Inside a belt idler, two 6002 ball bearings (15 × 32 × 9) sit against shoulders 12 mm apart in the pulley. Something must keep their inner rings the same distance apart. The inner rings are 20.4 mm across outside; the outer rings turn with the pulley at up to 600 rpm.

A flanged bush is pressed through each bearing from outside. Its neck is 15.01 mm in diameter and stands 3 mm out of the bearing's inner face, towards the middle. The force for pressing in the second bush passes through this part. In service the belt pulls the pulley with 800 N, and up to 1,450 N in an emergency stop, straight across the axis. One per machine, 50 a year.

Length matters most here. If the part is shorter or longer than the 12 mm between the pulley's shoulders, the bearings are loaded sideways. I turn a plain ring from free-cutting steel and grind the parted face to length.

The outside is 19.5 mm, so the ring bears on the 20.4 mm inner rings and stays clear of the parts that turn. The 15.2 mm bore slips over the two necks with about 0.2 mm of play, and they keep it central. The necks fill 3 mm at each end, which leaves 6 mm between them, so they cannot meet before the ring is tight. One end has 0.4 mm chamfers. The ring is blackened against rust.

CAD program (OpenSCAD, mm):

```openscad
// Idler spacer.

$fn = 96;

LEAD_IN = 0.4;
PULLEY_W = 30;
BEARING_W = 9;
SPACER_D = 19.5;
SPACER_BORE = 15.2;
SPACER_L = PULLEY_W - 2 * BEARING_W;

// Revolves an outline of (radius, z) about z.
module turned(corners) {
    rotate_extrude()
        polygon(corners);
}

inside = SPACER_BORE;
outside = SPACER_D;
length = SPACER_L;

turned([
    [inside / 2, 0],
    [outside / 2, 0],
    [outside / 2, length - LEAD_IN],
    [outside / 2 - LEAD_IN, length],
    [inside / 2 + LEAD_IN, length],
    [inside / 2, length - LEAD_IN]
]);
```
